When a survey drone lands on one wheel, its 12 mm plywood gear plate is twisted, and a stiffener along each edge has to carry that load to the frames before and behind; 120 are needed a year. With x aft from the nose, y from the centre line and z up from the ground, the plate's top is at z 231 and its edge at y 47, the front frame fills x 905 to 911 and the firewall x 1056 to 1065, nut plates for the leg reach out to y 40, and an opening in the front frame begins at z 280. The worst load is 3.9 kN upward at x 965.

Between the frames the load bends the stiffener with 3,930 × 54 × 91 / 145 = 133 N m. A 6 mm birch plywood web, 44 mm high, would see 69 MPa on its own, too much for plywood. Glued to its half of the gear plate it forms an L section, and the stress at its top edge would fall to about 29 MPa if the two could not slide on each other. But the front frame takes 3,930 × 91 / 145 = 2,470 N, and on that side the joint has 65 N to carry on each millimetre of length. Over the 6 mm of web that stands on the plate that is 11 MPa, and the face veneers of birch plywood shear at about 3 MPa.

So two fingers, 20 mm wide, reach 10 mm down into the 12 mm plate, and a 30 mm tab at each end passes through its frame. These also locate the web while the glue sets.

For a 6 mm web with 20 mm tabs, that is not enough. Only one finger stands between the load and the front frame, and with the glue it holds about half of the 65 × 54 = 3,500 N that slides the web along the plate. The front tab would see 2,470 / (20 × 6) = 21 MPa in shear, where birch plywood takes about 10 MPa. So the web is of 12 mm plywood with its face grain lengthwise. It bends at 34 MPa without the plate's help, where such plywood takes about 40 MPa, and with tabs 30 mm high the front one sees 2,470 / (30 × 12) = 6.9 MPa.

The web reaches out to y 53, which is 6 mm past the plate's edge. There the pod's skin comes within 1 mm of the plate's underside, so the fingers end 2 mm above that. The designers of the two frames are asked for slots of 12 × 30 mm instead of 6 × 20 mm, from y 41 to 53 and z 238 to 268; those in the plate are open at the edge and stay as they are. A 15 mm square hardwood strip, 44 mm long, is glued up each side of the web in its corner with the front frame. The two spread the load over the frame's face at 2,470 / (2 × 15 × 44) = 1.9 MPa, which its veneers bear.

Its inner face stands at y 41, 1 mm outside the nut plates, and its top at z 275 stays below the frame's opening. The outline is flat with square tabs, so it is laser-cut in one pass and needs no jig of its own.

The model, in build123d, is of the web alone; the hardwood strips are pieces of their own:

```python
"""Gear web. One stands on each edge of the gear plate, and takes the twist of a one-wheel landing to the frames in bending.
Drawn lying flat: X runs aft from the nose, Y runs up from the web's mid-height, which is 253 above the ground, and Z is its thickness."""

from build123d import *

PLY = 6
THICK_PLY = 9
GEAR_PLY = 12  # of the gear plate and of this web, whose face grain runs along X
BOOM_FRAME_X = 905
FIREWALL_X = 1056
TAB = 20
GEAR_WEB_H = 44
GEAR_WEB_TAB = 30  # height of the tabs through the frames
FINGER_DEPTH = 10  # in the gear plate, short of the pod's skin
GEAR_FINGERS = (935, 1000)


def beam_outline(x0, x1, high, front, back, tab):
    """A beam on edge between two frames, with a tab through each, in the sketch at hand."""
    with Locations((x0, 0)):
        Rectangle(x1 - x0, high, align=(Align.MIN, Align.CENTER))
    with Locations((x0 - front, 0)):
        Rectangle(x1 - x0 + front + back, tab, align=(Align.MIN, Align.CENTER))


with BuildPart() as web:
    with BuildSketch():
        beam_outline(BOOM_FRAME_X + PLY, FIREWALL_X, GEAR_WEB_H, PLY, THICK_PLY, GEAR_WEB_TAB)
        with Locations(*[(x, -GEAR_WEB_H / 2) for x in GEAR_FINGERS]):
            Rectangle(TAB, 2 * FINGER_DEPTH)
    extrude(amount=GEAR_PLY)

result = web.part
```
